- First reduction behind a small toy motor: one turn of the motor moves the wheel by one tooth, and the wheel must not drive back.
- Motor shaft: 2 mm, knurled, ending 9 mm from the motor's front. The motor's boss stands 1.6 mm out, and that front is the datum.
- Wheel: nylon, 24 straight teeth, module 0.5, 20 degree pressure angle, 2.5 wide. Its centre is 10 mm from the datum and 9 mm from the shaft's axis.
- Speed 9,000 rpm in use, 13,000 unloaded, greased, in a closed case.
- The wheel pushes along the shaft with up to 3.3 N.
- 30,000 a year.

With the wheel's pitch diameter at 12 mm, a 9 mm centre distance leaves 6 mm for the worm. A single thread of 1.57 mm lead then climbs at only 4.8 degrees, shallow enough to hold the wheel still.

Acetal runs well against nylon and is moulded to size, with no thread cutting. The mould parts along the axis. At so flat a lead the thread springs out of the halves by a few hundredths of a millimetre.

The wheel's teeth are straight, not cut to the worm's slope, so I thin the thread by 0.08 mm to give them room. The worm is 7 mm across and 12 mm long, starting 2 mm from the motor. The wheel needs 3.5 mm of thread each side of its centre, and the shorter side has 4 mm.

The bore is 1.95 mm, a press fit on the knurl over 7 mm of shaft. From bore to thread root there is 1.4 mm of wall.

CAD program (build123d, mm):

```python
"""Worm. z = 0 is its end next to the motor, 2 mm from the motor's front; z points away from the motor."""

import math
from build123d import *

MODULE, BACKLASH = 0.5, 0.08
WORM_PITCH_D, WORM_L, WORM_BORE, PRESSURE_ANGLE = 6, 12, 1.95, 20
WORM_LEAD, WORM_D, WORM_ROOT_D = math.pi * MODULE, WORM_PITCH_D + 2 * MODULE, WORM_PITCH_D - 2.5 * MODULE
LOW = (Align.CENTER, Align.CENTER, Align.MIN)


def worm_gap(d):
    """The width of the worm's groove at that diameter, with room for the wheel's straight teeth."""
    return WORM_LEAD / 2 + BACKLASH + (d - WORM_PITCH_D) * math.tan(math.radians(PRESSURE_ANGLE))


corners = [(d / 2, 0, way * worm_gap(d) / 2) for d, way in ((WORM_ROOT_D, -1), (WORM_D + 0.2, -1), (WORM_D + 0.2, 1), (WORM_ROOT_D, 1))]
groove = Solid.sweep(Face(Wire.make_polygon(corners)), Wire([Edge.make_helix(WORM_LEAD, WORM_LEAD, WORM_ROOT_D / 2)]), is_frenet=True)
with BuildPart() as worm:
    Cylinder(WORM_D / 2, WORM_L, align=LOW, rotation=(0, 0, 45))
    for k in range(-1, int(WORM_L / WORM_LEAD) + 2):
        add(Pos(0, 0, k * WORM_LEAD) * groove, mode=Mode.SUBTRACT)
    Hole(WORM_BORE / 2)

result = worm.part
```
